Inside a robot's elbow a small motor drives a hollow axis by belt. Needed: the piece that holds the motor and lets a fitter tension the belt. Origin on the motor's axis at its front face; x points to the driven axis, 51.25 mm away.
- Motor: 40 mm square, 0.6 kg, spigot 30 mm, four M4 screws from behind on a 46 mm circle at 45°.
- Casting: three posts with M4 threads at (14, 27), (−4, 27) and (73, 26), reached from the motor's side. Their faces lie 4 mm in front of the motor's face.
- The motor must shift 3 mm along x.
- A turning tube, 25 mm across, ends on the driven axis, 2.5 mm in front of the motor's face. The driven pulley begins 5.5 mm in front of the motor's face.
- A wiring bracket stands on two M4 studs at (73.25, ±13).
- Belt pull 60 N at peak, besides its tension.
- 800 a year, dry.

The motor's face and the posts' faces are parallel and 4 mm apart, so a flat laser-cut plate between them does it, with its threads tapped afterwards and zinc against rust. It is 4 mm thick. That leaves 1.5 mm to the driven pulley and gives the M4 threads one diameter of steel, which aluminium of that thickness would hold less well.

- The outline is 104 × 53 mm. It reaches past the driven axis to the third post, so the screws stand 77 mm apart and resist the belt's pull well.
- Three slots, each with 3 mm of travel along x, let the motor shift by 1.5 mm either way from the nominal centre distance.
- A 31 mm hole goes round the 25 mm tube. With the plate at either end of its travel, 1.5 mm stays free.
- A 30.2 mm hole locates the motor's spigot.
- The wiring bracket's two threads are in the same tongue, which saves posts of their own.

The part in build123d (millimetres):

```python
"""J4 motor plate."""

import functools
import math
from collections import namedtuple
from build123d import *

PITCH = {3: 0.5, 4: 0.7, 5: 0.8, 6: 1, 8: 1.25, 10: 1.5, 12: 1.75, 16: 1.5}  # M16 is a fine thread
CLEAR = {3: 3.4, 4: 4.5, 5: 5.5, 6: 6.6, 8: 8.4, 10: 10.5, 12: 13.5}
Motor = namedtuple("Motor", "watts side corner pilot circle screw flange shaft plug stator brake encoder grams")
M1000 = Motor(1000, 80, 104, 70, 90, 6, 8, 19, "Motor plug", 88, 32, 24, (2150, 620, 680, 150))
M750 = Motor(750, 80, 104, 70, 90, 6, 8, 16, "Motor plug", 80, 32, 24, (1750, 500, 650, 150))
M400 = Motor(400, 60, 80, 50, 70, 5, 7, 14, "Small motor plug", 68, 30, 22, (950, 270, 380, 100))
M100 = Motor(100, 40, 54, 30, 46, 4, 6, 8, "Small motor plug", 44, 22, 16, (300, 80, 170, 50))
Hat = namedtuple("Hat", "size outside spline length ring outer_circle inner_circle screw cup mouth wave grams")
HAT32 = Hat(32, 142, 110, 44, 26, 132, 100, 5, 80, 53, 14, (1300, 1300))
HAT20 = Hat(20, 90, 70, 34, 21, 84, 62, 3, 50, 37, 9, (370, 340))
Belt = namedtuple("Belt", "pitch length width small large start")  # HTD; start: from the motor's face to the driven pulley
BELTS = {"J1": Belt(5, 475, 20, 28, 42, 8), "J2": Belt(5, 415, 15, 25, 30, 9), "J3": Belt(5, 435, 12, 20, 25, 8),
         "J4": Belt(3, 201, 9, 25, 40, 5.5), "J5": Belt(3, 294, 6, 24, 24, 5), "J6": Belt(3, 399, 6, 24, 24, 5)}
Pulley = namedtuple("Pulley", "belt teeth bore outer key", defaults=(0, 0))  # outer: its recess is on the plain side (1) or on the rim's (-1); key: its length
PULLEYS = {"J1 motor pulley": Pulley(BELTS["J1"], BELTS["J1"].small, M1000.shaft, 1, 16), "J1 input pulley": Pulley(BELTS["J1"], BELTS["J1"].large, 45),
           "J2 motor pulley": Pulley(BELTS["J2"], BELTS["J2"].small, M750.shaft, 1, 12), "J2 input pulley": Pulley(BELTS["J2"], BELTS["J2"].large, 14, -1, 12),
           "J3 motor pulley": Pulley(BELTS["J3"], BELTS["J3"].small, M400.shaft, 1, 10), "J3 input pulley": Pulley(BELTS["J3"], BELTS["J3"].large, 12, -1, 10),
           "J4 motor pulley": Pulley(BELTS["J4"], BELTS["J4"].small, M100.shaft, 1, 6), "J4 input pulley": Pulley(BELTS["J4"], BELTS["J4"].large, 29),
           "Wrist motor pulley": Pulley(BELTS["J5"], BELTS["J5"].small, M100.shaft, 1, 6), "Wrist pulley": Pulley(BELTS["J5"], BELTS["J5"].large, 8, -1, 6)}
Roll = namedtuple("Roll", "hat face bearing seal bore pulley start sleeve way")
ROLLS = {"J1": Roll(HAT32, 209, "6809", (45, 55, 5), 36, PULLEYS["J1 input pulley"], 169, 34, 31), "J4": Roll(HAT20, 70, "6806", (30, 37, 4), 26, PULLEYS["J4 input pulley"], 43, 25, 22)}
Plate = namedtuple("Plate", "motor thick long left right clip screw slots tongue", defaults=(0,))  # a tongue reaches past the driven pulley, to a third screw
PLATES = {"Large motor plate": Plate(M750, 6, 84, -57, 57, 61, 6, ((12, 49), (-12, 49), (-12, -49), (12, -49))),
          "J3 motor plate": Plate(M400, 5, 64, -46, 46, 49, 4, ((12, 40), (-12, 40), (-12, -40), (12, -40))),
          "J4 motor plate": Plate(M100, 4, 44, -20, 33, 90, 4, ((14, 27), (-4, 27), (73, 26)), 60),
          "Wrist motor plate": Plate(M100, 4, 44, -41, 41, 50, 3, ((12, 35), (-12, 35), (-12, -35), (12, -35)))}
TENSION = 3  # travel of a motor plate in its slots
ELBOW_ANCHOR_SPOTS = ((13, 22), (-13, 22))


def centres(b):
    """The centre distance at which a belt is taut."""
    free = b.length - b.pitch * (b.small + b.large) / 2
    return (free + math.sqrt(free**2 - 2 * (b.pitch * (b.large - b.small) / math.pi) ** 2)) / 4


def polar(r, angle):
    return r * math.cos(math.radians(angle)), r * math.sin(math.radians(angle))


def circle(d, count, start=0):
    return tuple(polar(d / 2, start + 360 * k / count) for k in range(count))


def level(z, way=1, y=0):
    """A plane at z that faces +z (1) or -z (-1)."""
    return Plane((0, y, z), (way, 0, 0), (0, 0, way))


def turned(profile, on=Plane.XY):
    """A body of revolution about a plane's normal, through points (diameter, z)."""
    with BuildPart() as body:
        with BuildSketch(Plane.XZ):
            with BuildLine():
                Polyline([(d / 2, z) for d, z in profile], close=True)
            make_face()
        revolve(axis=Axis.Z)
    return body.part.moved(on.location)


Bore = namedtuple("Bore", "kind face d depth spots", defaults=(((0, 0),),))
LEAD_IN = 0.5


def tap_drill(d):
    return round(d - PITCH[d], 2)


def pilot_hole(kind, d, depth):
    """Diameter and depth of what is drilled ahead of a reamer or a tap."""
    return (round(d - 0.2, 2), depth + 1) if kind == "ream" else (tap_drill(d), depth + 2 * PITCH[d])


@functools.cache
def hole_shape(kind, d, depth):
    if kind in ("tap", "ream"):
        core, deep = pilot_hole(kind, d, depth)
        return turned([(0, 0), (d, 0), (d, -depth), (core, -depth), (core, -deep), (0, -deep - core / 2 * math.tan(math.radians(20)))])
    mouth = [(d + 2 * LEAD_IN, 0), (d, -LEAD_IN)] if kind == "seat" else [(d, 0)]
    return turned([(0, 0), *mouth, (d, -depth), (0, -depth)])


def cut(holes):
    """Takes the holes out of the piece that is being built."""
    add([hole_shape(h.kind, h.d, h.depth).moved(h.face.location * Pos(spot[0], spot[1])) for h in holes for spot in h.spots], mode=Mode.SUBTRACT)


Flat = namedtuple("Flat", "outline thick holes", defaults=((),))


def motor_plate(p):
    with BuildSketch() as outline:
        with Locations((p.tongue / 2, (p.left + p.right) / 2)):
            RectangleRounded(p.long + p.tongue, p.right - p.left, 3)
        Circle(p.clip, mode=Mode.INTERSECT)
        if p.tongue:
            with Locations((centres(BELTS["J4"]), 0)):
                Circle(ROLLS["J4"].sleeve / 2 + TENSION, mode=Mode.SUBTRACT)
        Circle(p.motor.pilot / 2 + 0.1, mode=Mode.SUBTRACT)
        with Locations(*p.slots):
            SlotCenterToCenter(TENSION, CLEAR[p.screw], mode=Mode.SUBTRACT)
    spacers = [(centres(BELTS["J4"]) + y, x) for x, y in ELBOW_ANCHOR_SPOTS if p.tongue]
    return Flat(outline.sketch, p.thick, (Bore("tap through", level(p.thick), p.motor.screw, p.thick, (*circle(p.motor.circle, 4, 45), *spacers)),))


flat = motor_plate(PLATES["J4 motor plate"])

with BuildPart() as plate:
    extrude(flat.outline, flat.thick)
    if flat.holes:
        cut(flat.holes)

result = plate.part
```
